- Brings a propane and air mixture up into a burner tube, through the floor of the pan below it.
- Heights are from the burner's axis, downward.
- Burner: stainless tube, 25 × 1.5 mm, with a 16 mm hole in its underside. The joint must be gas-tight.
- Pan: 1.2 mm floor, upper face at 28 mm, with a 29 mm hole on the same centre.
- Below: a brass elbow with a G 1/2 male thread. Its end comes up to 60.5 mm, with 13 mm screwed in.
- Rain that enters the tube has to run out this way.
- The burner reaches 400 °C, in the open air.
- 500 a year.

The socket is turned from 304 bar, since it has to be welded to a stainless tube and hold a pipe thread.

A 15.7 mm neck centres it in the tube's hole, and a shoulder sets its height. The neck stands only 2.5 mm above the floor of the bore, so deeper water runs out through its 12 mm way.

Just below the tube the outside narrows to 18 mm for 8.5 mm, then widens in a cone. This gives a welding torch room below the tube; the socket is welded on before the burner is lowered into the pan. The rest is 27 mm across: 1 mm clear in the pan's hole, and 3 mm of wall outside the thread.

The thread is 17 mm deep for the elbow's 13 mm, with 4 mm of run-out beyond it. Its minor diameter is bored to 19.1 mm, inside the ISO 228 limits of 18.631 to 19.172 mm.

The model, in OpenSCAD:

```openscad
/*
Inlet socket. Its shoulder seats on the tube; its neck ends low in the bore, so that rain runs out through it.

z runs upward from the socket's lower end, which lies 73.5 mm below the burner's axis.
*/

$fn = 96;

G12 = 20.955;
G12_DRILL = 18.5;
G12_MINOR = 19.1;
MIX_WAY = 12;
POINT = tan(31);
NECK_HOLE = 16;
NECK_L = 4;
THROAT_D = 18;
THROAT_L = 8.5;
SOCKET_D = 27;
SOCKET_L = 65;
SOCKET_THREAD = 17;
SOCKET_DRILLED = 21;
SOCKET_MOUTH = 22;
NECK_D = NECK_HOLE - 0.3;
CONE_L = (SOCKET_D - THROAT_D) / 2;

// A solid of revolution about z from [diameter, z] corners.
module turned(profile) {
    rotate_extrude()
        polygon([for (p = profile) [p[0] / 2, p[1]]]);
}

shoulder = SOCKET_L - NECK_L;

turned([
    [SOCKET_MOUTH, 0],
    [SOCKET_D - 1, 0],
    [SOCKET_D, 0.5],
    [SOCKET_D, shoulder - THROAT_L - CONE_L],
    [THROAT_D, shoulder - THROAT_L],
    [THROAT_D, shoulder],
    [NECK_D, shoulder],
    [NECK_D, SOCKET_L - 0.5],
    [NECK_D - 1, SOCKET_L],
    [MIX_WAY, SOCKET_L],
    [MIX_WAY, SOCKET_DRILLED + POINT * (G12_DRILL - MIX_WAY) / 2],
    [G12_DRILL, SOCKET_DRILLED],
    [G12_MINOR, SOCKET_DRILLED],
    [G12_MINOR, SOCKET_THREAD],
    [G12, SOCKET_THREAD],
    [G12, (SOCKET_MOUTH - G12) / 2]
]);
```
